A drone carries its battery on this tray and its payload beneath. From the tray's centre, with y forward, four supports with M3 bolts lie at (±90.6, ±60) under it, and the leg struts' inner faces pass at x = ±107. The battery is 190 mm long in y, 76 mm wide and weighs 2 kg; two 20 mm straps pass round it and the tray at y = ±35. The payload, up to 3 kg, hangs on four M3 screws at (±60, ±55). At 1.7 g the two together weigh 83 N. The tray meets wet grass and leaking rain. The drone sells 500 a year.

Everything here bolts or straps to one flat face, so a flat plate does the job: 3 mm phenolic laminate, drilled and routed. It does not rust, and it insulates if a battery lead chafes.

The plate is 206 mm wide, which leaves 4 mm to each strut. Its middle runs out to 190 mm so that the battery is supported over its full length. The corners are cut back to 148 mm, since only the supports need material there.

Four slots of 5 × 25 mm, centred 40 mm from the middle, let the straps drop straight down the battery's sides. Two windows of 30 × 76 mm lighten the plate between battery and supports. The highest stress is beside them, at the payload's holes: 41.5 N × 30.6 mm / 129 mm³ = 10 MPa. All M3 holes are 3.4 mm, and the inner corners are rounded for the cutter.

The model, in CadQuery:

```python
"""Battery tray."""

import math
import cadquery as cq

SKID_X = 220
SKID_Z = 15
STRUT_Y = 60
SPLAY = 20
CLAMP_REACH = 26
TRAY_Z = 299
TRAY_HALF = 103
TRAY_END = 74
TRAY_T = 3
PACK_L = 190
PACK_W = 76
STRAP_Y = 35
STRAP_W = 20
SIDES = (-1, 1)


def tan(degrees):
    return math.tan(math.radians(degrees))


def mirrored(half):
    """An outline from its right half."""
    return half + [(-x, y) for x, y in reversed(half)]


def tray_screws():
    x = SKID_X - (TRAY_Z - SKID_Z) * tan(SPLAY) - CLAMP_REACH
    return [(s * x, y) for s in SIDES for y in (-STRUT_Y, STRUT_Y)]


outline = mirrored([
    (50, -PACK_L / 2),
    (70, -TRAY_END),
    (TRAY_HALF, -TRAY_END),
    (TRAY_HALF, TRAY_END),
    (70, TRAY_END),
    (50, PACK_L / 2),
])

windows = (
    cq.Workplane("XY")
    .pushPoints([(s * 72, 0) for s in SIDES])
    .rect(30, 76)
    .extrude(TRAY_T)
    .edges("|Z")
    .fillet(6)
)

strap_slots = (
    cq.Workplane("XY")
    .pushPoints([(s * (PACK_W / 2 + 2), y) for s in SIDES for y in (-STRAP_Y, STRAP_Y)])
    .rect(5, STRAP_W + 5)
    .extrude(TRAY_T)
    .edges("|Z")
    .fillet(2)
)

payload_fixings = [(s * 60, y) for s in SIDES for y in (-55, 55)]

tray = (
    cq.Workplane("XY")
    .polyline(outline)
    .close()
    .extrude(TRAY_T)
    .edges("|Z")
    .fillet(6)
    .cut(windows)
    .cut(strap_slots)
    .faces(">Z")
    .workplane(origin=(0, 0, 0))
    .pushPoints(tray_screws() + payload_fixings)
    .hole(3.4)
)

result = tray
```
